Please design the holder for one battery pack of a walking robot. It slides along the pelvis beam and comes off for service. Each robot has two, so we need twenty a year.

- Pack: two pouch cells side by side in one wrap. Its outline is two lobes, each 7.4 mm wide with round edges, centres 6.8 mm apart; 49.2 mm high over all, 80.4 mm long, 83 g. Near the top, clear above the beam's stops, its end caps stand out another 2.4 mm at each end. It goes in from the end, and its lead leaves there.
- Beam: 25 mm high, 6 mm thick, smooth in front. Its lower edge lies 18 mm below the pack's middle.
- Behind the beam, a deck's underside is 3 mm above that lower edge. Nothing may touch it.
- Between the beam's fixed stop and its removable one there are 81 mm.

The robot may tip over, so the case must stay on the beam in any position. White, please, and light.

With twenty a year and hooks to form, printing in nylon powder suits this piece: PA12 is tough, and the hooks become part of the case.

The case is a sleeve 80.4 mm long with the same main section throughout, open at both ends. It prints standing on its end, so the powder runs out. The skin follows the two cells as two lobes, 17 × 52 mm outside, with a 1.1 mm wall and 0.3 mm of room round the pack.

Behind it, a strip 0.7 mm proud bears on the beam near each edge. Two hooks, 1.5 mm thick, clasp those edges over the full length with 0.3 mm of sliding room. Their lips reach 2 mm round the back. The lower lip ends 1.7 mm above the beam's edge, so it passes 1.3 mm under the deck.

A fine groove, 0.6 mm wide and 0.3 mm deep, runs along the front.

The part in build123d (millimetres):

```python
"""Battery case. A sleeve along x; two hooks behind it clasp the beam."""

from build123d import *

THICK = 6
BLOCK = 12
BEAM_HALF = 87
BEAM_Z = (11, 36)
CASE_H, CASE_D, CASE_WALL, CASE_Z, CELL_PITCH, SLIDE = 52, 17, 1.1, 29, 6.8, 0.3
SEAM_Z, SEAM_W, SEAM_DEPTH = 4.5, 0.6, 0.3     # along each case's front
CASE_DOUBLER, HOOK_T, HOOK_LIP = 0.7, 1.5, 2
CASE_L = BEAM_HALF - BLOCK / 2 - 2 * SLIDE


def span(x0, x1, y0, y1, mode=Mode.ADD):
    """A rectangle between two corners, in the open sketch."""
    with Locations(((x0 + x1) / 2, (y0 + y1) / 2)):
        Rectangle(abs(x1 - x0), abs(y1 - y0), mode=mode)


def two_cells(inset, mode=Mode.ADD):
    """The section of two pouch cells side by side, so far inside the case's skin."""
    with Locations((-CELL_PITCH / 2, 0), (CELL_PITCH / 2, 0)):
        width = CASE_D - CELL_PITCH - 2 * inset
        RectangleRounded(width, CASE_H - 2 * inset, width / 2 - 0.2, mode=mode)


rear = CASE_D / 2
back = rear + CASE_DOUBLER + THICK + 2 * SLIDE
with BuildPart() as case:
    with BuildSketch(Plane.YZ):
        two_cells(0)
        two_cells(CASE_WALL, Mode.SUBTRACT)
        span(-rear, SEAM_DEPTH - rear, SEAM_Z - SEAM_W / 2, SEAM_Z + SEAM_W / 2, Mode.SUBTRACT)
        for edge, way in zip(BEAM_Z, (-1, 1)):  # at each edge of the beam, a strip that bears on it and a hook
            span(rear - CASE_WALL / 2, rear + CASE_DOUBLER, edge - CASE_Z - 2 * HOOK_T, edge - CASE_Z + 2 * HOOK_T)
            z = edge - CASE_Z + way * SLIDE
            span(rear, back + HOOK_T, z, z + way * HOOK_T)
            span(back, back + HOOK_T, z, z - way * HOOK_LIP)
    extrude(amount=CASE_L / 2, both=True)

result = case.part
```
